Four rollers keep the edge of a mower's deck from scalping humps, which makes 6,000 a year; each turns on a fixed 18 mm steel sleeve whose axis lies 70 mm from the deck's wall. Two of them sit singly on 71 mm long sleeves, held by an M12 bolt whose head and 24 mm washer, together 10 mm high, must not stick out, and the other two share one 204 mm long sleeve between two brackets. A roller may carry about 600 N as the deck rides over a hump, and it is dragged sideways when the machine turns on the spot, on wet turf, grit and stones.

A straight cylinder would dig its edges into the turf when dragged sideways. I give the roller a ball-shaped tread of 64 mm radius, cut to 100 mm width, with its ends rounded by 10 mm. It clears the deck's wall by 6 mm.

The shape is hollow and is needed 6,000 times a year, which suits blow moulding in HDPE, a tough plastic that doesn't rust. The wall is 4 mm. The mould parts at the middle of the width, where the blow hole also lies.

The 18.8 mm bore runs on the sleeve over 70 mm, so 600 N presses with only 0.5 MPa. On the 71 mm sleeve that leaves 1 mm of end play. The other 30 mm of width form a wide recess, in which the bolt's washer and head lie well below the end. Two rollers, 200 mm together, also fit the shared sleeve, so one mould serves all four places.

The model, in CadQuery:

```python
"""Roller."""

import math
import cadquery as cq

AFT = (-1, 0, 0)
ROLLER_R = 64
ROLLER_W = 100
ROLLER_HUB = 70

wall = 4
edge_r = 10

# centre of the rounding between the ball and the flat end, and where it meets the ball
edge_z = ROLLER_W / 2 - edge_r
edge_x = math.sqrt((ROLLER_R - edge_r) ** 2 - edge_z**2)
ball_x = edge_x * ROLLER_R / (ROLLER_R - edge_r)
ball_z = ROLLER_W / 2 - edge_z * ROLLER_R / (ROLLER_R - edge_r)

outline = (
    cq.Workplane("XY")
    .moveTo(9.4, 0)
    .lineTo(edge_x, 0)
    .tangentArcPoint((ball_x, ball_z), relative=False)
    .threePointArc((ROLLER_R, ROLLER_W / 2), (ball_x, ROLLER_W - ball_z))
    .tangentArcPoint((edge_x, ROLLER_W), relative=False)
    .lineTo(22, ROLLER_W)
    .lineTo(19, ROLLER_HUB)
    .lineTo(9.4, ROLLER_HUB)
    .close()
)

half = cq.Sketch().face(outline.val())
for x, y, radius in [(9.4, 0, 4.5), (22, ROLLER_W, 5), (19, ROLLER_HUB, 6)]:
    half = half.reset().vertices(cq.selectors.NearestToPointSelector((x, y, 0))).fillet(radius)
half = half.reset().wires().offset(-wall, mode="s").reset()

result = (
    cq.Workplane("XZ")
    .placeSketch(half)
    .revolve(360, (0, 0, 0), (0, 1, 0))
    .cut(
        cq.Workplane(
            obj=cq.Solid.makeCone(1.6, 5, 5, cq.Vector(ROLLER_R, 0, ROLLER_W / 2), cq.Vector(*AFT))
        )
    )  # blow hole
)
```
